Four of these pins carry a graphite mould on a hand clamp, so 4,000 are needed a year. Measure from the front face of the 8 mm steel plate that holds the pin in a 12 mm hole. On the upper pins a 4 mm thick bracket with a 14.5 mm hole swivels directly in front of the plate, followed by a wave washer of 20 mm outside diameter that must be held squeezed to 1 mm. The mould slides on from the front; its holes are 10 mm across and at least 60 mm deep, and it needs a stop. Closing the clamp presses sideways on each pin with 1 kN, 28 mm from the plate, up to 50,000 times. A chain load can raise the moment at the plate to 47 N m on the worst pin. The mould is at about 120 C, outdoors.

Bending governs, so the pin is turned in one piece from C45 bar, quenched and tempered. The shank is 9.5 mm, to slide in the mould's holes, and reaches 66 mm from the plate. A 14 mm journal, 5 mm long, holds the bracket and leaves the washer its 1 mm. A 20 mm collar, 4 mm thick, retains both and stops the mould.

A 2 mm radius joins shank and collar. Where it begins, the closing force alone gives 1,000 x 17 / 84 = 202 MPa, against a yield of 430 for bar over 16 mm thick; the chain adds to this on the worst pin. The cost is that a mould with sharp-edged holes stops on the radius, 1 mm short of the collar.

The chain decides the steel. If the whole load bears at 28 mm, 47 N m at the plate means 1,680 N, and the shank sees 1,680 x 17 / 84 = 340 MPa. S355 rivets more easily, but that leaves nothing below its yield of 345, which the mould's heat lowers further. C45 leaves 90 MPa, a fifth of its yield, for the heat to take. A trial pin must show that the harder tenon still rivets cold without cracks.

The tenon fills the 12 mm hole and is spread behind the plate to a 16 mm head. At 47 N m it sees 47,000 / 170 = 277 MPa. Zinc plating protects the pin from weather.

The part in CadQuery (millimetres):

```python
"""Mould pin, of C45, quenched and tempered. The journal's shoulder, at z = 0, bears on the pin plate, and the tenon is spread behind it. The collar keeps the bracket and stops the mould."""

import cadquery as cq

PLATE_T = 8
PIN_D = 9.5
PIN_L = 66
JOURNAL_D, COLLAR_D, COLLAR_T, PIN_TENON_D = 14, 20, 4, 12  # the tenon is thicker than the pin, as closing force and chain bend it most
PIN_ROOT_R = 2  # the closing force bends the pin here; a mould stops 1 mm short of the collar unless its holes are countersunk
PIN_HEAD_D, PIN_HEAD_H = 16, 2.5
WASHER_GAP = 1
BRACKET_T = 4
PIVOT_PLAY = 0.05
CHAMFER, LEAD_IN = 1, 0.3
JOURNAL_L = BRACKET_T + WASHER_GAP
upset = True

tenon, head = (PIN_TENON_D, PIN_HEAD_D) if upset else (PIN_TENON_D - PIVOT_PLAY,) * 2
head_h = PIN_HEAD_H * (PIN_HEAD_D / head) ** 2
pin = (
    cq.Workplane("XY", origin=(0, 0, -PLATE_T - head_h))
    .circle(head / 2).extrude(head_h)
    .faces(">Z").workplane().circle(tenon / 2).extrude(PLATE_T)
    .faces(">Z").workplane().circle(JOURNAL_D / 2).extrude(JOURNAL_L)
    .faces(">Z").workplane().circle(COLLAR_D / 2).extrude(COLLAR_T)
    .faces(">Z").workplane().circle(PIN_D / 2).extrude(PIN_L - JOURNAL_L - COLLAR_T)
)
pin = pin.edges("%CIRCLE").edges(cq.selectors.RadiusNthSelector(0)).edges("<Z").fillet(PIN_ROOT_R)
pin = pin.faces(">Z").edges().chamfer(CHAMFER)
pin = pin.faces("<Z").edges().chamfer(LEAD_IN)

result = pin
```
